- Two per heatsink, 100,000 a year.
- Carries off about 45 W into air blown lengthwise, inside a processor heatsink.
- Soldered to the upper face of a flat frame, 108 mm long. A duct roof lies 21.5 mm from that face.
- Lane across the airflow, from the heatsink's centre line: an air tunnel's wall at x = 10, and the first fins of two neighbouring stacks in line at x = 23.35. These lie one each side of the middle, from 6.5 to 43.3 mm from it (40.5 mm at the roof).
- Air must not escape sideways into the gap before those neighbours, nor upward towards the roof.
- Pressure drop through the passages at most 130 Pa. Air may enter at either end.
- A label is stuck over the middle 50 mm of its length on the roof side.

Thin fins with closed tops suit this lane. Nine fins of 0.3 mm aluminium 1050-H14 at 1.45 mm pitch fill 13.05 mm and leave passages 1.15 mm wide. Each is 108 x 21 mm, so the stack offers 9 x 108 x 21 x 2 = 41,000 mm² to the air.

Every fin has its top and foot folded over by one pitch, so each fold reaches the next fin. The tops form a roof that keeps air in the passages, and the feet form a nearly continuous solder face. The last fin keeps its folds too, and they close the passage up to the neighbouring stacks above and below. Sideways that one passage is open where those stacks are missing: over 13 mm in the middle and 10.7 to 13.5 mm at each end. The last fin itself runs the full length, and keeps the air of the other eight passages out of it.

A progressive die cuts, folds and zips the strip. Two rows of tabs, 34 mm either side of the middle, lock each fin to the next at top and foot. They sit in notches 0.5 mm deep, clear of the label. Nickel plating prepares the feet for solder.

CAD program (FreeCAD, mm):

```python
"""Long fin stack.

x runs along the airflow from the middle of the length, and z across it.
z = 0 is the first fin's face beside the air tunnel, 10.3 mm from the heatsink's centre line.
"""

import FreeCAD as App
import Part
from FreeCAD import Vector

BASE_L = 108
FIN_H = 21
FIN_T = 0.3
FIN_PITCH = 1.45
FIN_R = 2.5
LONG_FINS = 9
LOCK_OUTER = 34
LOCK_W = 1.8
LOCK_H = 0.5
LOCK_TAB = 1

width = LONG_FINS * FIN_PITCH

# A fin: its closed top lies on y = 0, its foot on y = FIN_H
plate = Part.makeBox(BASE_L, FIN_H, FIN_T, Vector(-BASE_L / 2, 0, 0))
corners = [
    e for e in plate.Edges
    if e.BoundBox.YMax < 0.01 and e.BoundBox.ZLength > FIN_T / 2
]
plate = plate.makeFillet(FIN_R, corners)

# folded tops and feet
top = Part.makeBox(BASE_L - 2 * FIN_R, FIN_T, width, Vector(-BASE_L / 2 + FIN_R, 0, 0))
foot = Part.makeBox(BASE_L, FIN_T, width, Vector(-BASE_L / 2, FIN_H - FIN_T, 0))

fins = [plate.translated(Vector(0, 0, i * FIN_PITCH)) for i in range(1, LONG_FINS)]
stack = plate.multiFuse([top, foot] + fins)

# Both are notched for the lock tabs
notches = []
tabs = []
for x in (-LOCK_OUTER, LOCK_OUTER):
    for y in (0, FIN_H):
        notches.append(
            Part.makeBox(LOCK_W, 2 * LOCK_H, width, Vector(x - LOCK_W / 2, y - LOCK_H, 0))
        )
    for y in (LOCK_H, FIN_H - LOCK_H - FIN_T):
        tabs.append(Part.makeBox(LOCK_TAB, FIN_T, width, Vector(x - LOCK_TAB / 2, y, 0)))

result = stack.cut(notches).multiFuse(tabs).removeSplitter()
Part.show(result)
```
